Two upright tubes look like the hydraulic cylinders of a 1:20 forklift, and hold its raised mast by friction. 40,000 a year.
Heights are from the shelf on which the tube stands.
- Seats: round-backed slots, 5.25 wide and open to the front, at 24 to 31 and 68 to 75. A ledge closes the top at 75.5.
- Inside, an ABS rod with a 4.2 diameter foot slides 53 up. A hairpin of 0.6 stainless wire in the foot rubs the bore with 1.3 N on each of two legs. Each tube must give about 0.5 N of friction, the same along the whole stroke.
- The rod's end stop bears on the ledge, not on the tube.
- A key at the top of the rod reaches out over the tube's front wall. With the mast down its underside is at 75.2, and it must not land on the tube.
- The outside is in view and must match yellow-orange paint. Indoor use.

Between a 4.2 mm foot and a 5.25 mm slot there is about half a millimetre a side for the wall and both clearances. A moulding 75 mm long can't be made that thin, so I use drawn brass tube, a stock size of 5 x 0.3 mm. Its 4.4 mm bore leaves the foot 0.1 mm a side.

Drawn tube also has an even, smooth bore, which the friction needs: 2 legs x 1.3 N x 0.2 = 0.52 N all the way up. Brass doesn't rust where it stays bare. The bore is masked when the outside is painted, because paint there would change the grip and wear off.

The tube is sawn to 75.1 mm, about 0.4 mm short of the ledge but only 0.1 mm below the rod's key. With the mast down, the key's height is set by the mast's cast collar, 78 mm above the shelf, and a casting that long can vary by about 0.2 mm. The saw cut must therefore fall short: 75.1 -0.2/-0.7 mm. The longest tube, 74.9 mm, is then 0.3 mm below the key, and still 0.1 mm below it in a mast that is 0.2 mm low. Its ends are brushed to take off the burr that would catch the hairpin. It is glued into its two seats.

CAD program (CadQuery, mm):

```python
"""Lift cylinder."""

import cadquery as cq

COLLAR_Z = (95.4, 98)
SHELF_Z = (18, 20)
RAM_D = 5
RAM_BORE = 4.4
RAM_SHORT = 0.4
RAM_TOP = COLLAR_Z[0] + 0.1

result = (
    cq.Workplane("XY")
    .circle(RAM_D / 2)
    .circle(RAM_BORE / 2)
    .extrude(RAM_TOP - SHELF_Z[1] - RAM_SHORT)
)
```
